- Fairs the front of a drone's tail boom into the wing's upper surface.
- Datum: the wing's leading edge and the boom's axis, which lies in the chord plane; distances run aft.
- The wing is NACA 2414 with a 290 mm chord, and passes through the boom's front.
- A metal collar, 48 mm in diameter, lies on the axis from 252 to 262.
- A boom shell begins at 392, with an inside radius of 50 mm. It moves forward by 6 mm in the heat and back by 5 mm in the cold, and must stay lapped on this part.
- A frame's front face stands at 407.
- A matching fairing lies below the chord plane.
- 29 m/s, rain, -20 to 70 °C. Only air loads.
- Two per aircraft, 60 a year.

The fairing must fit a curved wing, rest on a round collar and let a shell slide on its end. Sintered PA12 makes these three surfaces in one piece with a 1.5 mm wall.

It is half of a slender spindle, cut away along the wing's upper surface with a gap of 0.7 mm. It emerges from the wing about 135 mm behind the leading edge, so the boom rises gradually.

Inside, a saddle 6 mm long sits on the collar, with a radius of 24.1 mm for a 24 mm seat. It centres the fairing and gives it a place to be bonded.

The last 21 mm, from 379 to 400, are cylindrical with a radius of 49.6 mm. The shell laps 8 mm over this. Moved forward to 386 it still lies on the cylinder; drawn back to 397 it still covers the joint. The end stops 7 mm before the frame, which moves with the shell.

CAD program (CadQuery, mm):

```python
"""Upper boom nose. The boom's front cone, above (1) or below the wing; a saddle inside rests on the joiner's collar, and the shells slide on its cylindrical end."""

import math
import cadquery as cq

BOND = 0.09  # half a bond line: each half stops this far short of its parting
PLAY = 0.2  # on the diameter of a bonded seat
SKIN = 0.5
SHELL = 1.5  # wall of the printed fairings
SLOT_GAP = 0.7  # between a fairing and the skin that enters it
FOIL_STEPS = 16
WING_FOIL = (0.14, 0.02)  # NACA 2414: thickness, camber
ROOT_CHORD = 290
BOOM = [(102, 4), (110, 15), (124, 23), (140, 26.5), (190, 28.5), (300, 40.5), (440, 54.5), (620, 59), (900, 61), (1100, 60), (1300, 56.5),
        (1500, 51.5), (1712, 44), (1860, 38), (2010, 30.5), (2110, 23), (2155, 16), (2183, 8.5), (2193, 2)]  # y, radius
BOOM_SEAMS = (400, 1712, 2010)
BOOM_LAND = 21
BOOM_TUBE_Y = (262, 1775)
COLLAR_D, COLLAR_Y = 48, (252, BOOM_TUBE_Y[0])  # the boom tube's shoulder


def between(a, b, t):
    return a + (b - a) * t


def faired(xs, ys, x):
    """The value at x on a smooth curve through the points that never overshoots them."""
    rates = [(ys[k + 1] - ys[k]) / (xs[k + 1] - xs[k]) for k in range(len(xs) - 1)]
    slopes = [rates[0], *(2 * p * q / (p + q) if p * q > 0 else 0 for p, q in zip(rates, rates[1:])), rates[-1]]
    if not xs[0] < x < xs[-1]:
        k = 0 if x <= xs[0] else -1
        return ys[k] + slopes[k] * (x - xs[k])
    k = max(i for i in range(len(rates)) if xs[i] <= x)
    h = xs[k + 1] - xs[k]
    t = (x - xs[k]) / h
    return (1 + 2 * t) * (1 - t) ** 2 * ys[k] + t * (1 - t) ** 2 * h * slopes[k] + t * t * (3 - 2 * t) * ys[k + 1] + t * t * (t - 1) * h * slopes[k + 1]


def ordinate(s, chord, foil, side):
    """Height of a NACA four-digit section at the part s of its chord, with room for two skins at the trailing edge."""
    thick, camber = foil
    half = 5 * thick * (0.2969 * math.sqrt(s) - 0.126 * s - 0.3516 * s ** 2 + 0.2843 * s ** 3 - 0.1036 * s ** 4)
    mean = camber * (1 - ((s - 0.4) / (0.4 if s < 0.4 else 0.6)) ** 2)
    return chord * (mean + side * half) + side * (BOND + (SKIN + 0.1) * s)


def foil_side(chord, foil, side, inset=0.0):
    """Points (y, z) from behind the nose to the trailing edge, inset under the upper (1) or lower (-1) surface."""
    points = []
    for k in range(1, FOIL_STEPS + 1):
        s = (k / FOIL_STEPS) ** 2
        z = ordinate(s, chord, foil, side)
        slope = math.atan((ordinate(s + 1e-6, chord, foil, side) - z) / (1e-6 * chord))
        points.append((s * chord + side * inset * math.sin(slope) * (k < FOIL_STEPS), z - side * inset * math.cos(slope)))
    return points


def foil_ring(chord, foil, inset=0.0):
    """Points round the whole section, from the upper trailing edge."""
    upper, lower = (foil_side(chord, foil, side, inset) for side in (1, -1))
    return [*upper[::-1], (inset, 0), *lower]


def boom_radius(y):
    return faired(*zip(*BOOM), y)


def boom_line(y0, y1, inset=0.0):
    stations = [between(y0, y1, k / 32) for k in range(33)]
    return [(boom_radius(y) - inset * math.hypot(1, (boom_radius(y + 0.1) - boom_radius(y)) / 0.1), y) for y in stations]


y0, y1, saddle, seat = BOOM[0][0], BOOM_SEAMS[0] - BOOM_LAND, COLLAR_Y[0] + 2, (COLLAR_D + PLAY) / 2
outer, inner = boom_line(y0, y1), boom_line(saddle + 6, y1, SHELL)
front = boom_line(BOOM[2][0], saddle, SHELL)

# radius along -z, so that the seam falls in the half that is cut away
nose = (
    cq.Workplane(cq.Plane((0, 0, 0), xDir=(0, 0, -1), normal=(1, 0, 0)))
    .moveTo(0, y0)
    .lineTo(*outer[0])
    .spline(outer[1:], parameters=range(len(outer)), includeCurrent=True)
    .lineTo(outer[-1][0], BOOM_SEAMS[0])
    .lineTo(inner[-1][0], BOOM_SEAMS[0])
    .lineTo(*inner[-1])
    .spline(inner[-2::-1], parameters=range(len(inner)), includeCurrent=True)
    .lineTo(seat, saddle + 6)
    .lineTo(seat, saddle)
    .lineTo(*front[-1])
    .spline(front[-2::-1], parameters=range(len(front)), includeCurrent=True)
    .lineTo(0, BOOM[2][0])
    .close()
    .revolve(360, (0, 0), (0, 1))
)
upper_half = cq.Workplane("XY", origin=(0, 0, BOND)).box(200, 1000, 100, centered=(True, True, False))

section = foil_ring(ROOT_CHORD, WING_FOIL, -SLOT_GAP)
wing = (
    cq.Workplane("YZ", origin=(-70, 0, 0))
    .spline(section, parameters=range(len(section)))
    .close()
    .extrude(140)
)
trailing_edge = (
    cq.Workplane("XY", origin=(0, ROOT_CHORD - 1, 0))
    .box(200, 1 + SLOT_GAP, 4, centered=(True, False, True))
)

result = nose.intersect(upper_half).cut(wing).cut(trailing_edge)
```
